- Fixed inner half of a side boom on an underwater survey vehicle; port and starboard use the same piece.
- Datum: the vehicle's centre line, measured outboard. The boom lies level under the deck, whose opening for the camera ends at 142 mm.
- M8 bolts come down through the deck at 165, 210, 255 and 300 mm, and through a bracing plate on top at 395 and 525 mm.
- A sonar guard is held by a vertical M6 bolt at 590 mm.
- The outer half is 30 mm square. It hangs between two cheek plates on the boom's front and rear faces, held by M6 bolts at 550 and 601 mm. Its tail sweeps in to 612 mm.
- Load: 200 N upward at the outer tip, 1000 mm out. The boom bears upward on a block at 345 mm.
- Sea water; 24 a year.

Cheeks that fit a 30 mm outer half call for a 30 mm inner one. I take slotted 30 x 30 profile in 6063. Nuts in its upper slot accept all six M8 bolts wherever they fall, so no threads are cut and the bolts' spacing needs no accuracy in the boom.

The tip's 200 N bends it most at the block: 200 x 0.655 = 131 N m. The profile's second moment of area is about 36 700 mm⁴, which gives 54 MPa. 6063-T6 yields well above that.

It is sawn to 467 mm, from 143 mm to 610 mm. That clears the deck's opening by 1 mm and the outer half's tail by 2 mm.

Only three holes are drilled, all 6.6 mm for M6: two from front to back for the cheeks, and one vertical for the sonar guard. Each runs down the middle of the slots and leaves the profile's corners, which carry the bending, whole.

CAD program (build123d, mm):

```python
"""Inner boom. x runs outboard from the knee, the outer half's pivot, 630 mm from the vehicle's centre line; y is up."""

import math
from build123d import *

CLEAR = {3: 3.4, 4: 4.5, 5: 5.5, 6: 6.6, 8: 9.0}
PROFILE, SLOT, SLOT_LIP, SLOT_W, SLOT_DEPTH, PROFILE_WEB, PROFILE_HOLE = 30, 8.2, 2.2, 16.5, 9, 2.2, 6.8  # 30 x 30, slot 8
BOOM_ROOT = 143
BOOM_END = 610
KNEE_X = 630
CHEEK_BOLT_U = (-29, -80)
PROFILER_X = 590
Y = Vector(0, 1, 0)
Z = Vector(0, 0, 1)
HANGING = (Align.CENTER, Align.CENTER, Align.MAX)


class Chamfer(float):
    """Marks a corner's size as a chamfer, not a radius."""


def outline(corners, plane=Plane.XY):
    """A polygon; a corner's third number is its radius or chamfer."""
    if sum(a[0] * b[1] - a[1] * b[0] for a, b in zip(corners, [*corners[1:], corners[0]])) < 0:
        corners = corners[::-1]
    with BuildSketch(plane) as sketch:
        Polygon(*[c[:2] for c in corners], align=None)
        for x, y, size in (c for c in corners if len(c) > 2):
            corner = sketch.vertices().sort_by_distance((x, y, 0))[0]
            (chamfer if isinstance(size, Chamfer) else fillet)(corner, float(size))
    return sketch.sketch


def both_sides(corners):
    """An outline from its half at +x."""
    return [*corners, *[(-x, *rest) for x, *rest in corners[::-1]]]


def seat(at, out=Z, along=None):
    """The place of a screw's head or of a hole's mouth; out points away from the work."""
    return Plane(origin=at, z_dir=out, x_dir=along).location


def drill(seats, d, depth):
    with Locations(*seats):
        Cylinder(d / 2, depth, align=HANGING, mode=Mode.SUBTRACT)


def on_top(points, z):
    return [seat((x, y, z)) for x, y in points]


def profile_section():
    """The slotted 30 x 30 profile."""
    half = PROFILE / 2
    floor, web = half - SLOT_DEPTH, PROFILE_WEB / math.sqrt(2)
    slot = outline(both_sides([(SLOT / 2, half + 1), (SLOT / 2, half - SLOT_LIP), (SLOT_W / 2, half - SLOT_LIP), (SLOT_W / 2, SLOT_W / 2 + web), (floor - web, floor)]))
    with BuildSketch() as sketch:
        RectangleRounded(PROFILE, PROFILE, 2)
        Circle(PROFILE_HOLE / 2, mode=Mode.SUBTRACT)
        with PolarLocations(0, 4):
            add(slot, mode=Mode.SUBTRACT)
    return sketch.sketch


def boom(start, end, holes):
    """A length of profile along x from the knee, drilled across along z."""
    with BuildPart() as part:
        extrude(Plane.YZ.offset(start) * profile_section(), end - start)
        drill(on_top([(u, 0) for u in holes], PROFILE / 2), CLEAR[6], PROFILE)
    return part.part


with BuildPart() as part:
    add(boom(BOOM_ROOT - KNEE_X, BOOM_END - KNEE_X, CHEEK_BOLT_U))
    drill([seat((PROFILER_X - KNEE_X, PROFILE / 2, 0), Y)], CLEAR[6], PROFILE)

result = part.part
```
